- Keeps rain off a battery charger and a mains plug on the side of an outdoor machine's control box, and carries the battery isolator switch.
- Datum: the top outer edge of the box's side wall. The wall is 170 mm deep, front to back, and the box leans back 15°.
- Two M5 threads in the wall, 23 mm below the edge, 35 and 130 mm from the front.
- Charger: starts 47 mm below the edge and stands 52 mm out from the wall. Its body begins 22 mm behind the box's front and ends 203 mm below the edge. The plug below it stands out 56 mm, begins 65 mm behind the front and ends 377 mm below the edge.
- Isolator: body 22 mm, ring nut 28 mm, reaches 30 mm below its panel; turned from above by key.
- Someone will lean on it: 300 N at the outer edge.
- 150 pieces a year.

This is a bracket and a gutter edge in one, so a single folded sheet does it: 3 mm S235, laser-cut and bent twice, then painted. At 150 a year a press tool wouldn't pay.

The roof reaches 66 mm from the wall, 10 mm past the plug, and is 210 mm long: the full 170 mm of the box and 40 mm past its front. A 36 mm leg lies down the wall and takes the two screws. The outer lip is 16 mm deep, so drips fall clear of the charger and the edge is stiff. It ends above the screw heads, which a key can reach straight from the side until the isolator is fitted.

Leaning on the edge gives 300 N × 63 mm = 18.9 N·m in the leg. The two screw holes leave 159 mm of the 170 that lie on the wall. Over 159 × 3² / 6 = 239 mm³ that is 79 MPa, well under the 235 yield. If someone leans on the end that juts out in front, the leg round the front screw takes it alone. From the box's front to midway between the screws that is 77 mm without the hole: 77 × 3² / 6 = 115.5 mm³ and 164 MPa, still under the yield. The isolator's 22.3 mm hole is 38 mm from the wall, which leaves room for its nut on both sides.

The 40 mm in front are there because the box leans back. Rain that just misses the roof's front edge is 203 × tan 15° = 54 mm behind that edge by the foot of the charger's body. That begins at 22 mm, so a roof flush with the box's front would be 32 mm short there, and up to 377 × tan 15° − 65 = 36 mm short at the plug. With 40 mm more, rain that falls straight down misses the charger by 8 mm and the plug by 4.

The bend also leaves an open groove along the wall's top edge, where water could creep down behind the leg to the charger. A bead of neutral-cure silicone fills it when the roof is screwed on, and goes on down the box's front edge, where the leg runs past it. Whoever takes the roof off has to cut the bead and lay a new one. The model doesn't show it.

CAD program (build123d, mm):

```python
"""Charger roof, placed as on the machine: x points out from the wall, y to the rear and z up along the wall.
The box's top outer edge is at x = 30, z = -295, and its front at y = -240."""

from math import radians, sin, tan
from build123d import *

CASE_X = (-70, 30)
CASE_Y = (-240, -70)
CASE_Z = (-650, -295)
ROOF_AT = [(-205, -318), (-110, -318)]
ROOF_W, ROOF_T, ROOF_LIP, ISOLATOR_AT = 66, 3, 16, (68, -205)
ROOF_FRONT = 40  # past the box's front: the box leans back, and rain falls straight
X, Y, Z = (1, 0, 0), (0, 1, 0), (0, 0, 1)


def trail(points, closed):
    """Lines through corners (x, y) or (x, y, radius), with an arc at each radius."""
    corners, n, marks = [Vector(*p[:2]) for p in points], len(points), []
    for k, (p, here) in enumerate(zip(points, corners)):
        if len(p) < 3 or not p[2]:
            marks.append([here])
            continue
        a, b = (corners[k - 1] - here).normalized(), (corners[(k + 1) % n] - here).normalized()
        half = radians(a.get_angle(b)) / 2
        marks.append([here + a * (p[2] / tan(half)), here + (a + b).normalized() * (p[2] / sin(half) - p[2]), here + b * (p[2] / tan(half))])
    edges = []
    for k, mark in enumerate(marks):
        if len(mark) == 3:
            edges.append(Edge.make_three_point_arc(*mark))
        if (closed or k < n - 1) and (marks[(k + 1) % n][0] - mark[-1]).length > 1e-6:
            edges.append(Edge.make_line(mark[-1], marks[(k + 1) % n][0]))
    return Wire(edges)


def outline(*points, on=Plane.XY):
    return on * Face(trail(points, True))


def beside(points, gap):
    """The open line that runs gap to the left of the given one, its bends concentric."""
    corners, out = [Vector(*p[:2]) for p in points], []
    ways = [(b - a).normalized() for a, b in zip(corners, corners[1:])]
    for p, here, a, b in zip(points, corners, ways[:1] + ways, ways + ways[-1:]):
        moved = here + Vector(0, 0, 1).cross(a + b) * (gap / (1 + a.dot(b)))
        out.append((moved.X, moved.Y, p[2] - gap * (1 if a.cross(b).Z > 0 else -1)) if len(p) > 2 else (moved.X, moved.Y))
    return out


def folded(points, t, on=Plane.XY):
    """The section of a sheet, t thick, about its middle line."""
    return outline(*beside(points, t / 2), *beside(points, -t / 2)[::-1], on=on)


def aim(point, direction, across=None):
    return Location(Plane(point, x_dir=across, z_dir=direction))


def holes(d, *points, along=Z):
    """Holes right through."""
    with Locations(*(aim(p, along) for p in points)):
        Hole(d / 2, 1500)


x, z, h = CASE_X[1], CASE_Z[1], ROOF_T / 2
with BuildPart() as roof:
    extrude(folded([(x + h, z - 36), (x + h, z - h, 4.5), (x + ROOF_W - h, z - h, 4.5), (x + ROOF_W - h, z - ROOF_LIP)], 2 * h, Plane.XZ.offset(ROOF_FRONT - CASE_Y[0])), CASE_Y[1] - CASE_Y[0] + ROOF_FRONT, dir=Y)
    holes(5.5, *((0, *p) for p in ROOF_AT), along=X)
    holes(22.3, ISOLATOR_AT)

result = roof.part
```
